Please design the link that carries an actuator's output angle back to its resolver, through the middle of the motor. All positions are distances along the axis from the output end of its holder.

From 0 to 10 mm: the holder, 3 mm bore, which turns with the output. From 16 to 66 mm: the hollow motor shaft, turning at up to 80 rpm, with a bore that narrows to 3.5 mm. From 69 to 72 mm: a steady bearing, 3 mm bore, through which the link must slide as the warm housing grows. From 72.3 to 93 mm: the resolver's hub, 3 mm bore, with a set screw at 91 mm.

The output turns ±85° at most. The whole sensing chain may err by 0.1°. Drag is light but not yet measured. Vacuum, -35 to +70 °C; 4 a year.

A plain round rod is enough. It is 93 mm long, so it fills both the holder and the hub, and 2.97 mm in diameter, so it slides in the 3 mm bearing and leaves a film for adhesive in the holder. In the narrow part of the motor shaft it keeps 0.26 mm clear all round.

What matters is twist. Between the holder and the hub's set screw 81 mm are free. For each 1 N·mm of drag the rod winds up by 81 / (77,000 × 7.64) = 0.00014 rad, or 0.008°. The resolver alone takes 0.083° of the 0.1° allowed, so the drag has to be measured on the first unit.

Stainless steel 303 needs no coating that could rub off in the bearing. The rod is cut to length, faced at both ends and ground. It has no flat or shoulder, so the hub can be set at any angle before its screw is tightened.

The part in build123d (millimetres):

```python
"""Sensor shaft. Its z points toward the output: the brief's 0 mm is at z = 37, its 93 mm at z = -56."""

from build123d import *

LEAD_IN = 0.3
PLAY = 0.03  # off the rod's diameter, to slide in the bearing and leave room for adhesive
SENSOR_BEARING = (3, 7, 3)
SENSOR_D = SENSOR_BEARING[0]
SENSOR_ENDS = (-56, 37)


def stepped(start, *steps):
    """Corners (radius, z) of a turned face from start upward; a step is (diameter, end), a cone (diameter, diameter, end)."""
    corners = []
    for *diameters, end in steps:
        corners += [(diameters[0] / 2, start), (diameters[-1] / 2, end)]
        start = end
    return [c for k, c in enumerate(corners) if not k or c != corners[k - 1]]


def turned_outline(outside, inside=None):
    """The half section of a turned piece, anticlockwise, with a lead-in on each square outer edge."""
    ring = [Vector(c) for c in outside + (inside or [(0, outside[0][1]), (0, outside[-1][1])])[::-1]]
    points = []
    for before, corner, after in zip(ring[-1:] + ring, ring, ring[1:] + ring[:1]):
        come, go = corner - before, after - corner
        sharp = come.normalized().cross(go.normalized()).Z > 0.99 and corner.X > 0 and min(come.length, go.length) > 2.5 * LEAD_IN
        points += [corner - come.normalized() * LEAD_IN, corner + go.normalized() * LEAD_IN] if sharp else [corner]
    return [(round(p.X, 4), round(p.Y, 4)) for p in points]


def half_section(outside, inside=None):
    with BuildSketch(Plane.XZ, mode=Mode.PRIVATE) as section:
        Polygon(*turned_outline(outside, inside), align=None)
    return section.sketch


SENSOR_SHAFT = (stepped(SENSOR_ENDS[0], (SENSOR_D - PLAY, SENSOR_ENDS[1])),)

with BuildPart() as shaft:
    revolve(half_section(*SENSOR_SHAFT), Axis.Z)

result = shaft.part
```
